A welding robot's forearm carries the tilting wrist and its two motors. Datum: wrist centre; x forward, y along the tilt axis.

Rear: shaft flange at x −454, 120 across, recess 64 × 4, eight M6 threads and a 6 mm dowel hole on 108; screws go in from the front. Wrist: 94 round, 72 wide, tilts ±135° between two polyurethane stops, one M3 each. Its reducer (flange 79, nose 63, eight M4 on 71) lands at y −44; a 50 × 65 × 7 bearing sits at y 40 to 47. To zero the tilt, a 4 mm gauge pin goes through the +y cheek into the straightened wrist, at x 0, z 36.5.

Motors: 40 square, 95 long, lying across at x −170 and −245, on sliding plates 50 × 72 (four M4, 28 × 61) at y −42 and 42. Belts run outside, under covers with six M3 each. Leads pass from the rear; one earth screw.

Loads: 250 Nm bending, 74 Nm torque. Spatter. 400 a year.

The shape is a tube that opens into a fork, with rooms inside, so I cast it in A356-T6. It parts in the plane of both axes, and cores form the neck, the fork's window and the sides.

The neck is 72 mm outside and 56 inside. At 250 Nm it sees 250,000 / 23,200 = 11 MPa, and the leads have ample room. Ribs stiffen its ends. The rear flange is 14 mm thick, with seats milled down to 8 mm under the screw heads, so short M6 screws clamp it from the front.

The fork is 118 mm across. Its cheeks stand 75 mm apart and leave 1.5 mm on each side of the wrist. Reducer and bearing seats are bored in the cheeks. The motors lie between 10 mm ledges that take their sliding plates, and an outer wall of 7.5 mm rings the belt pockets and takes the screws of the covers, which enclose the belts.

The part in CadQuery (millimetres):

```python
"""Forearm."""

import math
import cadquery as cq

FRONT, BACK, FAR, NEAR, DOWN = (1, 0, 0), (-1, 0, 0), (0, 1, 0), (0, -1, 0), (0, 0, -1)
CENTRE = ((0, 0),)
FIT, LEAD = 0.04, 0.5  # off a spigot, lead-in chamfer


def facing(origin, way):
    """A plane that looks along way."""
    return cq.Plane(origin=origin, xDir=(0, way[0], 0) if abs(way[0]) == 1 else FRONT, normal=way)


def polar(radius, angle):
    return radius * math.cos(math.radians(angle)), radius * math.sin(math.radians(angle))


def ring(d, count, start=0.0):
    return [polar(d / 2, start + k * 360 / count) for k in range(count)]


def grid(width, height, x=0.0, y=0.0):
    return [(x + i * width / 2, y + j * height / 2) for i, j in ((-1, -1), (1, -1), (1, 1), (-1, 1))]


def oblong(x0, x1, y0, y1, r):
    return [(x0, y0, r), (x1, y0, r), (x1, y1, r), (x0, y1, r)]


FOREARM_LENGTH = 645
WAVE_17_FLANGE, WAVE_17_NOSE, WAVE_17_CASE_SPOTS = 8, 63, ring(71, 8)
B_6810 = (50, 65, 7)
EARTH_BOSS = 22  # masked at painting, so that its face and thread stay bare
WRIST_ZERO_PIN = 4
J4_OUTPUT_X, J4_SHAFT_LENGTH = 50, 141
NECK_FLANGE = (120, 14)
NECK_SPIGOT = (64, 3)
NECK_CIRCLE = 108
NECK_X = J4_OUTPUT_X + J4_SHAFT_LENGTH - FOREARM_LENGTH
NECK_D, NECK_BORE = 72, 56
FORK_R, FORK_BACK, FORK_HALF, FORK_GAP, CHEEK_BOSS, FORK_RIM_R, BELT_POCKET = 47, -281, 59, 45, 37.5, 39.5, 51
FORK_WINDOW = [(60, -60), (60, 60), (-136, 60), (-79, 11, 6), (-79, -11, 6), (-136, -60)]
WINDOW_BEVEL = oblong(-124, -14, -49, 49, 6)
MOTOR_BAY = [(-322, -41, 40), (-124, -41, 10), (-90, -12, 6), (-90, 12, 6), (-124, 41, 10), (-322, 41, 40)]
NECK_RIB, FORK_RIB, RIB = [(-441, 33), (-382, 33), (-441, 55)], [(-368, 33), (-322, 33), (-322, 53)], 8
RIB_SECTION, RIB_EDGE_R = [(30, -5), (60, -3), (60, 3), (30, 5)], 2.5
FORK_WEB_X = -38  # centre of the web's round edge
WINDOW_SLOPE = math.atan2(FORK_WINDOW[2][1] - FORK_WINDOW[3][1], FORK_WINDOW[3][0] - FORK_WINDOW[2][0])
J5_MOTOR_X = -170
J6_MOTOR_X = -245
MOTOR_SEAT = 42
MOTOR_LEDGE = (62, 24, 10)
J5_CASE_Y = -52
J5_ZERO_R = 36.5
NECK_BOLT_GRIP = 8
NECK_SCALLOP, NECK_SCALLOPS = 40, ring(NECK_FLANGE[0] + 14, 8, 22.5)  # seats of their heads
EARTH_X, EARTH_Z = -262, -31
COVER_SPOTS = [*grid(161, 86, FORK_BACK / 2), (43, 0), (FORK_BACK - 43, 0)]


def outline(corners):
    """A polygon of corners (x, y) or (x, y, radius)."""
    shape = cq.Sketch().polygon([c[:2] for c in (*corners, corners[0])])
    for x, y, radius in (c for c in corners if len(c) == 3):
        shape = shape.reset().vertices(cq.selectors.NearestToPointSelector((x, y, 0))).fillet(radius)
    return shape.reset()


def across(corners, y0, y1):
    """Extrudes a side view (x, z) from y0 to y1."""
    return cq.Workplane("XZ", origin=(0, y0, 0)).placeSketch(outline(corners)).extrude(y0 - y1)


def fork_slot(radius, y0, y1):
    plane = cq.Workplane("XZ", origin=(FORK_BACK / 2, y0, 0))
    return plane.slot2D(2 * radius - FORK_BACK, 2 * radius).extrude(y0 - y1)


def block(x0, x1, y0, y1, z0, z1):
    centre = ((x0 + x1) / 2, (y0 + y1) / 2, (z0 + z1) / 2)
    return cq.Workplane("XY", origin=centre).box(abs(x1 - x0), abs(y1 - y0), abs(z1 - z0))


def turned(profile):
    """Revolves corners (radius, z) about z."""
    return cq.Workplane("XZ").polyline(profile).close().revolve(360, (0, 0, 0), (0, 1, 0)).val()


def drill(face, spots, d, depth):
    """Tools for holes that go through."""
    return cq.Workplane(face).pushPoints(spots).circle(d / 2).extrude(-depth - 0.3)


def drill_blind(face, spots, *steps):
    """Tools for stepped holes (diameter, depth) that end in the drill's point."""
    line, mouth = [(0, 0)], 0
    for d, depth in steps:
        line += [(d / 2, -mouth), (d / 2, -depth)]
        mouth = depth
    tool = turned([*line, (0, -depth - 0.3 * d)])
    return cq.Workplane(face).pushPoints(spots).eachpoint(lambda place: tool.moved(place), True)


def round_rib(rib):
    """Rounds the two long edges of a rib's back."""
    return rib.newObject(sorted(rib.edges().vals(), key=lambda e: e.Length())[-2:]).fillet(RIB_EDGE_R)


def forearm_skin():
    """Parted in the plane of the neck's axis and the tilt axis. Cores form the sides, the fork's window and the flange."""
    forearm = fork_slot(FORK_R, -FORK_HALF, FORK_HALF).cut(across(FORK_WINDOW, -FORK_GAP, FORK_GAP))
    bevel = cq.Workplane(facing((0, 0, FORK_R), DOWN)).placeSketch(outline(WINDOW_BEVEL)).extrude(5, taper=45)
    forearm = forearm.cut(bevel).cut(bevel.rotate((0, 0, 0), (1, 0, 0), 180))
    for side in (-1, 1):
        boss = cq.Workplane("XZ", origin=(0, side * CHEEK_BOSS, 0)).circle(FORK_R).extrude(side * (CHEEK_BOSS - FORK_HALF))
        forearm = forearm.union(boss)

    web = (
        block(FORK_WINDOW[3][0] - 5, FORK_WEB_X, -FORK_GAP, FORK_GAP, -RIB, RIB)
        .cut(cq.Workplane("XY", origin=(FORK_WEB_X, 0, -RIB)).circle(CHEEK_BOSS + 1).extrude(2 * RIB))
        .edges("%CIRCLE").fillet(RIB_EDGE_R)
    )
    forearm = forearm.union(web)

    spigot, height = (NECK_SPIGOT[0] - 2 * FIT) / 2, NECK_SPIGOT[1]
    neck = (
        cq.Workplane("XY", origin=(NECK_X, 0, 0))
        .moveTo(-height, 0)
        .lineTo(-height, spigot - LEAD)
        .lineTo(LEAD - height, spigot)
        .lineTo(0, spigot)
        .lineTo(0, NECK_FLANGE[0] / 2)
        .lineTo(NECK_FLANGE[1], NECK_FLANGE[0] / 2)
        .lineTo(NECK_FLANGE[1], NECK_D / 2 + 4)
        .tangentArcPoint((4, -4))
        .lineTo(FORK_BACK - NECK_X, NECK_D / 2)
        .lineTo(FORK_BACK - NECK_X, 0)
        .close()
        .revolve(360, (0, 0, 0), (1, 0, 0))
    )
    forearm = forearm.union(neck)
    forearm = forearm.edges().filter(lambda e: e.geomType() == "BSPLINE" and e.Center().x < FORK_BACK).fillet(4)

    section = cq.Workplane("YZ", origin=(NECK_X, 0, 0)).polyline(RIB_SECTION).close().extrude(FORK_BACK - NECK_X)
    rib = round_rib(cq.Workplane("XY", origin=(0, 0, -RIB)).polyline(NECK_RIB).close().extrude(2 * RIB).intersect(section))
    for angle in range(0, 360, 90):
        forearm = forearm.union(rib.rotate((0, 0, 0), (1, 0, 0), angle))
    rib = round_rib(cq.Workplane("XY", origin=(0, 0, -RIB / 2)).polyline(FORK_RIB).close().extrude(RIB))
    for angle in (0, 180):
        forearm = forearm.union(rib.rotate((0, 0, 0), (1, 0, 0), angle))
    return forearm


def forearm_casting():
    length, gap, thick = MOTOR_LEDGE
    neck_end = NECK_X - NECK_SPIGOT[1]
    core = (
        across(MOTOR_BAY, -FORK_HALF, FORK_HALF)
        .intersect(fork_slot(FORK_RIM_R, -FORK_HALF, FORK_HALF))
        .union(across(MOTOR_BAY, thick - MOTOR_SEAT, MOTOR_SEAT - thick))
        .union(cq.Workplane("YZ", origin=(neck_end, 0, 0)).circle(NECK_BORE / 2).extrude(FORK_BACK - neck_end))
    )
    for side, x in ((-1, J5_MOTOR_X), (1, J6_MOTOR_X)):
        core = core.union(fork_slot(FORK_RIM_R, side * BELT_POCKET, side * FORK_HALF))
        for up in (-1, 1):
            core = core.cut(block(x - length / 2, x + length / 2, side * (MOTOR_SEAT - thick), side * MOTOR_SEAT, up * gap, up * FORK_R))
    core = core.cut(block(EARTH_X - EARTH_BOSS / 2, EARTH_X + EARTH_BOSS / 2, thick - MOTOR_SEAT, -MOTOR_SEAT, -gap, -FORK_R))
    return forearm_skin().cut(core)


forearm = forearm_casting()

# stepped seats of the reducer and the bearing, with their lead-ins
r, nose, depth = 80 / 2, WAVE_17_NOSE / 2, FORK_HALF - CHEEK_BOSS
seat = turned([(0, 12), (r + LEAD, 12), (r + LEAD, 0), (r, -LEAD), (r, -15),
               (nose + LEAD, -15), (nose, -15 - LEAD), (nose, -depth), (0, -depth)])
forearm = forearm.cut(cq.Workplane(obj=seat.moved(facing((0, -FORK_HALF, 0), NEAR).location)))
r, depth = (B_6810[1] + FIT / 2) / 2, BELT_POCKET - CHEEK_BOSS
seat = turned([(0, 12), (r + LEAD, 12), (r + LEAD, 0), (r, -LEAD), (r, -11.5), (30, -11.5), (30, -depth), (0, -depth)])
forearm = forearm.cut(cq.Workplane(obj=seat.moved(facing((0, BELT_POCKET, 0), FAR).location)))

# neck flange
forearm = forearm.cut(
    cq.Workplane("YZ", origin=(NECK_X + NECK_BOLT_GRIP, 0, 0))
    .pushPoints(NECK_SCALLOPS).circle(NECK_SCALLOP / 2).extrude(NECK_FLANGE[1] + 2 - NECK_BOLT_GRIP)
)
forearm = forearm.cut(drill(facing((NECK_X + NECK_BOLT_GRIP, 0, 0), FRONT), ring(NECK_CIRCLE, 8, 22.5), 6.6, NECK_BOLT_GRIP))
forearm = forearm.cut(drill_blind(facing((NECK_X, 0, 0), BACK), ring(NECK_CIRCLE, 1, 45), (6, 8.5)))

# reducer case, M4
forearm = forearm.cut(drill(facing((0, J5_CASE_Y + WAVE_17_FLANGE, 0), NEAR), WAVE_17_CASE_SPOTS, 4, 6.5))

# wrist buffers, M3
cos, sin = math.cos(WINDOW_SLOPE), math.sin(WINDOW_SLOPE)
buffer_face = cq.Plane(
    origin=(FORK_WINDOW[3][0] - 10.5 * cos, 0, FORK_WINDOW[3][1] + 10.5 * sin), xDir=(cos, 0, -sin), normal=(sin, 0, cos)
)
buffer_hole = drill(buffer_face, [(0, -13.5)], 3, 7)
for roll in (0, 180):
    forearm = forearm.cut(buffer_hole.rotate((0, 0, 0), (1, 0, 0), roll))

# wrist zero pin
forearm = forearm.cut(drill(facing((0, BELT_POCKET, J5_ZERO_R), FAR), CENTRE, WRIST_ZERO_PIN, BELT_POCKET - CHEEK_BOSS))

# fork covers, M3
for way in (NEAR, FAR):
    forearm = forearm.cut(drill_blind(facing((0, FORK_HALF * way[1], 0), way), COVER_SPOTS, (3, 7), (2.5, 8.25)))

# motor plates, M4, and earth, M5
for x, way in ((J5_MOTOR_X, NEAR), (J6_MOTOR_X, FAR)):
    forearm = forearm.cut(drill(facing((x, MOTOR_SEAT * way[1], 0), way), grid(28, 61), 4, MOTOR_LEDGE[2]))
forearm = forearm.cut(drill(facing((EARTH_X, -MOTOR_SEAT, EARTH_Z), NEAR), CENTRE, 5, MOTOR_LEDGE[2]))

result = forearm
```
